Where the valve rod leaves the liquid space of a filling lance, a set of chevron packing seals it. This nut presses the packing down. Depths count from the top face of the stainless packing box.

- Rod: 10 mm, slides 15 mm each time a can is filled.
- Packing: 20 mm outside, its top to be held at a depth of 23 mm.
- Box: M24 x 1.5 thread from 0 to 17 mm, relief to 20 mm, then the 20 mm packing bore.
- The box's top face is flat and square to the bore.
- Room: a sleeve of 40 mm bore goes over the nut after it is tightened, and 45 mm is free above the box.
- Liquid pressure: 3 bar.
- The squeeze must come out the same whoever tightens the nut.
- 40 a year.

Packing tightened by feel either leaks or grips the rod, so this nut is tightened until its head meets the box. The length below the head then sets the squeeze: 8 mm of nose, 12 mm of thread and 3 mm of relief make the 23 mm wanted.

The nose is 19.9 mm across and enters the packing bore by 3 mm, which keeps it central on the packing. The 10.5 mm bore leaves 0.25 mm around the rod, so the packing does the sealing and the nut does not score the rod.

Pressure adds little: 236 mm² of packing at 0.3 MPa is 71 N on an M24 thread.

The head is 28 mm across and 8 mm high, so the sleeve passes over it. Four drilled 4 mm holes take a tommy bar, and no flats need milling.

It is turned from free-cutting brass, which does not seize in a stainless thread.

The part in CadQuery (millimetres):

```python
"""Gland nut. The nose ends at z = 0 and the head is on top; the box's top face lies at z = 23."""

import cadquery as cq

LEAD_IN = 0.5
GLAND_NUT = [(19.9, 8), (24, 12, 1.5), (21.6, 3), (28, 8)]
GLAND_NUT_BORE = 10.5

(nose_d, nose_h), (thread_d, thread_h, pitch), (neck_d, neck_h), (d, h) = GLAND_NUT
thread_start = nose_h
thread_end = thread_start + thread_h
head_start = thread_end + neck_h
height = head_start + h
thread_lead = 0.7 * pitch
bore_r = GLAND_NUT_BORE / 2

# Half the section, as (radius, z), with a lead-in on every proud corner
half_section = [
    (bore_r + LEAD_IN, 0),
    (nose_d / 2 - LEAD_IN, 0),
    (nose_d / 2, LEAD_IN),
    (nose_d / 2, thread_start),
    (thread_d / 2 - thread_lead, thread_start),
    (thread_d / 2, thread_start + thread_lead),
    (thread_d / 2, thread_end - thread_lead),
    (thread_d / 2 - thread_lead, thread_end),
    (neck_d / 2, thread_end),
    (neck_d / 2, head_start),
    (d / 2 - LEAD_IN, head_start),
    (d / 2, head_start + LEAD_IN),
    (d / 2, height - LEAD_IN),
    (d / 2 - LEAD_IN, height),
    (bore_r + LEAD_IN, height),
    (bore_r, height - LEAD_IN),
    (bore_r, LEAD_IN),
]

nut = cq.Workplane("XZ").polyline(half_section).close().revolve(360, (0, 0, 0), (0, 1, 0))

tommy_hole = cq.Workplane("YZ", origin=(0, 0, height - h / 2)).circle(4 / 2).extrude(d / 2)
for angle in (45, 135, 225, 315):  # for a tommy bar
    nut = nut.cut(tommy_hole.rotate((0, 0, 0), (0, 0, 1), angle))

result = nut
```
